- Job: carries the feet of two legs of a motion platform and passes their load into the welded steel base.
- Datum: midway between the two feet, on the pad's top face; x points outward.
- Each foot is a fork with a base of 56 mm in x by 116 mm in y, centred at y = ±62. It has a 19.9 mm pilot, 5 mm long, and four tapped M10 holes at ±17 in x and ±48 in y from its centre. Its screws are 30 mm long and come from below.
- The base tube lies on the pad's top face, from x = 95 to 145. Two upright 10 mm gussets stand on the pad at y = ±132.
- Load: up to 10.8 kN along each leg. The legs' slant changes, so take all of it as vertical.
- The floor is 105 mm below the top face; a hand key must reach the screws.
- Indoors. 180 a year.

The feet stand 95 mm inboard of the tube, so the pad is a short cantilever. At the tube's edge both legs give 2 × 10.8 kN × 95 mm = 2.05 kN m. A plate 300 mm wide and 20 mm thick has a section modulus of 20,000 mm³, so the stress is 103 MPa before the gussets help. S235 bears that and welds well to the base.

The plate reaches 130 mm outward, which puts 35 mm of it under the tube for the weld. The 30 mm screws pass through 20 mm and keep 10 mm of thread in the fork. That leaves 85 mm under the pad, and 75 mm under the screws' heads, for the key.

The outline is cut by laser. The two 20 mm pilot holes are reamed after welding, because they set where the legs stand; each has a 0.5 mm lead-in on top. The eight screw holes are 11 mm, so they clamp without fighting the pilots. The inboard corners are rounded to 70 mm.

The part in OpenSCAD (millimetres):

```openscad
// Lower pad. Carries a pair of anchor forks; the origin lies between them, on the underside.

$fn = 192;
eps = 0.01;

// lower joints: radius of a pair, and half its spacing
LOWER_R = 755;
LOWER_HALF = 62;
LOWER_PAD_IN = 650;
LOWER_PAD_OUT = 885;
LOWER_PAD_HALF = 150;
LOWER_PAD_R = 70;
LOWER_PAD_T = 20;
ANCHOR_HOLES = [96, 34];
PILOT_D = 20;
LEAD_IN = 0.5;
M10_CLEAR = 11;

module grid(dx, dy) {
    for (i = [-1, 1], j = [-1, 1])
        translate([i * dx / 2, j * dy / 2]) children();
}

module lower_seats() {
    for (s = [1, -1])
        translate([0, s * LOWER_HALF]) children();
}

// The lead-in of a bore of diameter d that opens upward at z.
module mouth(d, z) {
    translate([0, 0, z - LEAD_IN - eps])
        cylinder(h = LEAD_IN + 2 * eps, r1 = d / 2 - eps, r2 = d / 2 + LEAD_IN + eps);
}

module outline() {
    x_in = LOWER_PAD_IN - LOWER_R;
    x_out = LOWER_PAD_OUT - LOWER_R;
    hull() {
        for (s = [1, -1])
            translate([x_in + LOWER_PAD_R, s * (LOWER_PAD_HALF - LOWER_PAD_R)])
                circle(r = LOWER_PAD_R);
        translate([x_in + LOWER_PAD_R, -LOWER_PAD_HALF])
            square([x_out - x_in - LOWER_PAD_R, 2 * LOWER_PAD_HALF]);
    }
}

difference() {
    linear_extrude(LOWER_PAD_T)
        difference() {
            outline();
            lower_seats() {
                circle(d = PILOT_D);
                grid(ANCHOR_HOLES[1], ANCHOR_HOLES[0]) circle(d = M10_CLEAR);
            }
        }
    lower_seats() mouth(PILOT_D, LOWER_PAD_T);
}
```
